- Tub of the recovery tank on a floor scrubber's column; about 8 l; lifted off and emptied by hand.
- Datum: the column tube's axis, at the tank's foot; x across, v rearward, w up.
- A separate back panel closes it at v 2.8: 200 wide, straight up to w 466, then sloping in to 116 wide at w 493. It wraps half round the 40 mm column tube.
- Two 28 mm pipes enter from below at (0, 55) and (0, 108); the rear one runs up to w 462. Their stubs reach 9 below the foot.
- A float unit, 72 wide, must lift out at the top for rinsing.
- Outside pressure 12 kPa above inside; 8 kg of water.
- Off the machine, it must stand by itself.
- Dirty water, detergent; 3,000 a year.

ABS moulds well at this size and welds to a back of the same plastic, so the tub is open at the front with its rim as the weld face. Walls are 3 mm. Toward the rear it narrows from 200 to about 104 mm, and it still holds about 8 l.

The vacuum would suck in the long sides. Five ribs on each, 14 mm deep and 86 mm apart, cut the free span; the wall between them sees about 0.5 × 0.012 × 86² / 3² = 5 MPa.

The roof has a hatch of 128 × 96 mm, so the float unit comes out whole and a hand can rinse inside. A saddle near the top steadies the rear pipe.

For carrying, a hooded grip stands 24 mm out of the rear wall, open downward for the fingers. Two skids reach 9.6 mm below the foot, and with the rear pipe's stub they make three feet. Slides form the hatch, the pipe holes and the grip.

CAD program (build123d, mm):

```python
"""Dirty tank. x and y are the brief's x and v; z is its w + 202, so the tank's foot lies at z = 202."""

import functools
import math
from build123d import *

WALL = 2.5
DRAFT, PIN_DRAFT = 0.75, 0.6
CORNER_R, ROOT_R = WALL / 2, 0.8  # inside corners between walls, and at the roots of ribs and bosses
SPINE_D = 40
BODY_X = 100
SEAM_W = 202
SHOULDER_W = 668
BODY_TOP = 695
REAR_BAND = 8
REAR_V = 140
REAR_X = 52
TANK_WALL = 3
TANK_GAP = 0.3
ROOF_W, ROOF_V, HATCH_HALF = 686, 27, [(64, 33, 22), (64, 83, 40), (47, 129, 22)]  # the dirty tank's top and its hatch
HOOD_GRIP, SKID_X, SKID_V = (40, 610, 650, 24), 65.5, 80  # half width, foot, top and reach of the dirty tank's grip; its skids
PIPE_D = 28
PIPE_FOOT = 193
SADDLE_W = 590
RISER = (0, 108)
AIR_PIPE = (0, 55)
SIDE_RIBS, SIDE_RIB_H = range(245, 590, 86), 14
CUT, KEEP = Mode.SUBTRACT, Mode.INTERSECT
SIDES = (-1, 1)


def tan(a):
    return math.tan(math.radians(a))


def both(half):
    """The whole outline from its right half."""
    return [*half, *[(-p[0], *p[1:]) for p in reversed(half) if p[0]]]


def rect(u0, u1, v0, v1, r=0):
    return [(u0, v0, r), (u1, v0, r), (u1, v1, r), (u0, v1, r)]


def spot(axis, u, v, h):
    """A point at h along the axis; (u, v) are (y, z), (x, z) or (x, y)."""
    return Vector({"x": (h, u, v), "y": (u, h, v), "z": (u, v, h)}[axis])


def outline(corners, axis="z", h=0, inset=0):
    """A sketch across the axis from corners (u, v) or (u, v, radius), moved inward by inset."""
    pts = [Vector(c[0], c[1]) for c in corners]
    hand = math.copysign(1, sum(a.cross(b).Z for a, b in zip(pts, pts[1:] + pts[:1])))
    turns = []
    for k, c in enumerate(corners):
        a, b = (pts[k] - pts[k - 1]).normalized(), (pts[(k + 1) % len(pts)] - pts[k]).normalized()
        p = pts[k] + Vector(-a.Y - b.Y, a.X + b.X) * (hand * inset / (1 + a.dot(b)))
        bend = math.atan2(a.cross(b).Z * hand, a.dot(b))
        r = max(c[2] - math.copysign(1, bend) * inset, 0.4) if len(c) > 2 and c[2] else 0
        run = r * math.tan(abs(bend) / 2)
        arc = [p - a * run, p + (b - a).normalized() * (r / math.cos(bend / 2) - r), p + b * run] if r else [p]
        turns.append([spot(axis, q.X, q.Y, h) for q in arc])
    edges = []
    for here, there in zip(turns, turns[1:] + turns[:1]):
        if len(here) == 3:
            edges.append(Edge.make_three_point_arc(*here))
        if (there[0] - here[-1]).length > 1e-6:
            edges.append(Edge.make_line(here[-1], there[0]))
    return Face(Wire(edges))


def drafted(corners, a, b, draft, axis, inset):
    """An outline extruded from a to b, narrowing toward b by the draft."""
    if draft < 0:
        a, b, inset = b, a, inset + abs(b - a) * tan(draft)
    plane = Plane(spot(axis, 0, 0, a), x_dir=spot(axis, 1, 0, 0), z_dir=spot(axis, 0, 0, b - a))
    flip = plane.y_dir.dot(spot(axis, 0, 1, 0))
    corners = [(u, flip * v, *r) for u, v, *r in corners]
    sketch = outline(corners, inset=inset)
    if sketch.normal_at().Z < 0:
        sketch = outline(corners[::-1], inset=inset)
    way = Vector(0, 0, abs(b - a))
    return plane * (Solid.extrude_taper(sketch, way, abs(draft)) if draft else Solid.extrude(sketch, way))


def pads(outlines, a, b, draft=0, axis="z", inset=0, mode=Mode.ADD):
    add([drafted(corners, a, b, draft, axis, inset) for corners in outlines], mode=mode)


def pad(corners, *sizes, **named):
    pads([corners], *sizes, **named)


def bosses(points, d, a, b, draft=0, axis="z", mode=Mode.ADD):
    """Round bosses from a to b, d across at a; they narrow toward b by the draft."""
    planes = [Plane(spot(axis, p[0], p[1], a), z_dir=spot(axis, 0, 0, b - a)) for p in points]
    tip = d / 2 - abs(b - a) * tan(draft)
    add([Solid.make_cone(d / 2, tip, abs(b - a), p) if draft else Solid.make_cylinder(d / 2, abs(b - a), p) for p in planes], mode=mode)


def holes(points, d, a, b, draft=0, axis="z"):
    bosses(points, d, a, b, draft, axis, CUT)


def strip(a, b, width):
    """The outline of a straight band from a to b."""
    side = (Vector(*b) - Vector(*a)).normalized().rotate(Axis.Z, 90) * width / 2
    return [(p[0] + s * side.X, p[1] + s * side.Y) for p, s in ((a, -1), (b, -1), (b, 1), (a, 1))]


def ribs(lines, t, a, b, draft=DRAFT, axis="z", mode=Mode.ADD):
    """Straight ribs, t thick at their root a."""
    pads([strip(*line, t) for line in lines], a, b, draft, axis, mode=mode)


def inside_corners(builder):
    """The edges at which two faces meet in a sharp inside corner."""
    normals = {}
    for face in builder.faces():
        for edge in face.edges():
            if edge.length > 0.01:
                normals.setdefault(edge, []).append(face.normal_at(edge @ 0.5))
    return ShapeList(e for e, n in normals.items() if len(n) == 2 and n[0].cross(n[1]).dot(e % 0.5) < -0.5)


WELD_V = TANK_GAP + WALL
TANK = both([(BODY_X, SEAM_W), (BODY_X, SHOULDER_W, 30), (58, BODY_TOP, 60)])
GROOVE = both([(28, -6), (28, TANK_GAP), (21.6, TANK_GAP, CORNER_R + WALL), (20.3, SPINE_D / 2 + 0.6, 17.5)])
TANK_ROOF = Pos(0, 0, ROOF_W) * Rot(-DRAFT, 0, 0)
HATCH = both(HATCH_HALF)
DIRTY_PLAN = both([(BODY_X + 5, -10), (BODY_X + 5, REAR_BAND - 5 * (REAR_V - REAR_BAND) / (BODY_X - REAR_X)), (REAR_X, REAR_V, 18)])


@functools.cache
def dirty_tank_form(inset=0):
    side = [(-10, SEAM_W - 10), (REAR_V - 5, SEAM_W - 10), (REAR_V, ROOF_W - REAR_V * tan(DRAFT), 5), (ROOF_V, ROOF_W - ROOF_V * tan(DRAFT), 1), (ROOF_V - 2, BODY_TOP + 10), (-10, BODY_TOP + 10)]
    with BuildPart() as form:
        pad(TANK, 0, REAR_V + 5, DRAFT, "y", inset)
        pad(DIRTY_PLAN, SEAM_W - 10, BODY_TOP + 10, inset=inset, mode=KEEP)
        pad(side, -120, 120, axis="x", inset=inset, mode=KEEP)
    return form.part


def spine_groove(way, mode):
    """The notch in a tub that takes the half pipe of its back."""
    pad([(x, way * v, *r) for x, v, *r in GROOVE], SEAM_W - 5, BODY_TOP + 5, inset=-WALL, mode=mode)


def tank_shell(form, way):
    """A tank's tub, whose rim is its weld face; way is the side of the spine that it lies on."""
    with BuildPart() as shell:
        add(form())
        add(form(TANK_WALL), mode=CUT)
        spine_groove(way, CUT)
        pad(rect(-120, 120, -WELD_V, WELD_V), SEAM_W - 5, BODY_TOP + 20, mode=CUT)
    return shell.part


def grip_pocket(foot, mode):
    """The room for the fingers, open downward."""
    x, _, top, reach = HOOD_GRIP
    pad(rect(-x + 4, x - 4, REAR_V, REAR_V + reach - TANK_WALL, 3), top - TANK_WALL, foot, -PIN_DRAFT, inset=0.5, mode=mode)


def hatch_way(top, mode):
    with Locations(TANK_ROOF):
        pad(HATCH, -TANK_WALL - 0.5, top, mode=mode)


x, foot, top, reach = HOOD_GRIP
with BuildPart() as tank:
    add(tank_shell(dirty_tank_form, 1))
    fillet(inside_corners(tank), TANK_WALL / 2)
    with BuildPart():  # ribs that stiffen the sides against the vacuum, and the riser's saddle
        for s in SIDES:
            for w in SIDE_RIBS:
                section = [(s * BODY_X, w - 1.4), (s * BODY_X, w + 1.4), *[(s * (BODY_X - TANK_WALL - SIDE_RIB_H), w + k) for k in (0.8, -0.8)]]
                add(Solid.extrude(outline(section, "y", REAR_BAND), (s * (REAR_X - BODY_X), REAR_V - REAR_BAND, 0)))
        ribs([((-20, SADDLE_W), (20, SADDLE_W))], 2.6, REAR_V, RISER[1], axis="y")
        holes([RISER], PIPE_D + 0.1, SADDLE_W - 5, SADDLE_W + 5)
        add(dirty_tank_form(TANK_WALL / 2), mode=KEEP)
    fillet(inside_corners(tank).filter_by(lambda e: e.length > TANK_WALL), ROOT_R)
    with BuildPart():  # hooded grip
        pad(rect(-x, x, foot, top, 6), REAR_V - 4, REAR_V + reach, DRAFT, "y")
        add(dirty_tank_form(TANK_WALL / 2), mode=CUT)
    grip_pocket(foot - 1, CUT)
    with BuildPart():  # it stands on two skids and the riser's stub
        ribs([((u, PIPE_FOOT - 0.6), (u, SEAM_W + 2)) for u in (-SKID_X, SKID_X)], 3.2, WELD_V, SKID_V, 0.55, "y")
    fillet(inside_corners(tank).filter_by(lambda e: not SIDE_RIBS[0] - 5 < e.center().Z < foot - 5), ROOT_R)
    hatch_way(1, CUT)
    holes([RISER, AIR_PIPE], PIPE_D + 0.1, SEAM_W - 1, SEAM_W + 6)

result = tank.part
```
